Please design the upright behind the right front corner of a vacuum oven's sheet-metal cabinet. x is measured from the cabinet's left face, y from its front, z from the bench. The right wall's inner face is at x 589.1. A front plate reaches to x 582.5, with its back on y 1.2, and is held here by 3.5 mm tapping screws at x 552, z 60 and 422. Cross rails on the same plane occupy everything below z 48.2 and above z 434.1. Soft insulation round the chamber reaches x 558 and begins at y 3. When fully open, the door rests along this corner of the cabinet, 28 mm from its hinge axis. A push of 60 N on the handle, 410 mm from the axis, then gives 60 x 410 / 28 = 880 N. The oven stands indoors; we build 2,000 a year.

Two thin sheets meet at this corner, and the open door leans on it. The post ties them together as an angle, folded from laser-cut 1.21 mm DC01 and powder-coated after welding.

Its face is 45 mm wide. That carries the sheet 8 mm past the screws at x 552, which bite in 2.7 mm holes. At 1.21 mm thick, the face ends 0.6 mm in front of the insulation. The second leg runs 15 mm back along the wall. It gives a lap for spot welds and doubles the wall just behind the edge that the door touches. Spread over the post's 384 mm, the door's 880 N is 2.3 N per millimetre. The post stops 1 mm short of each rail, so that all three can lie on one plane behind the plate.

The model, in CadQuery:

```python
"""Corner post."""

import cadquery as cq

GA20 = 0.91
GA18 = 1.21
PILOT = {2.9: 2.3, 3.5: 2.7}  # for tapping screws
WIDTH = 590
HEIGHT = 432
FOOT_H = 25
TOP = FOOT_H + HEIGHT
FLOOR, CEILING = FOOT_H + GA18, TOP - GA20
WELD_LAP = 15
RAIL_FACE = 22
UPRIGHT_Z = (FLOOR + RAIL_FACE + 1, CEILING - RAIL_FACE - 1)
POST_W = 45
MULLION_SCREWS = [(157, z) for z in (FOOT_H + 35, TOP - 35)]
POST_SCREWS = [(552, z) for _, z in MULLION_SCREWS]


wall = WIDTH - GA20
post = (
    cq.Workplane("XY", origin=(wall, GA18, UPRIGHT_Z[0]))
    .moveTo(-POST_W, 0)
    .lineTo(-2 * GA18, 0)
    .tangentArcPoint((2 * GA18, 2 * GA18))
    .lineTo(0, WELD_LAP)
    .lineTo(-GA18, WELD_LAP)
    .lineTo(-GA18, 2 * GA18)
    .tangentArcPoint((-GA18, -GA18))
    .lineTo(-POST_W, GA18)
    .close()
    .extrude(UPRIGHT_Z[1] - UPRIGHT_Z[0])
)
screw_holes = (
    cq.Workplane("XZ", origin=(0, GA18, 0))
    .pushPoints(POST_SCREWS)
    .circle(PILOT[3.5] / 2)
    .extrude(-GA18)
)

result = post.cut(screw_holes)
```
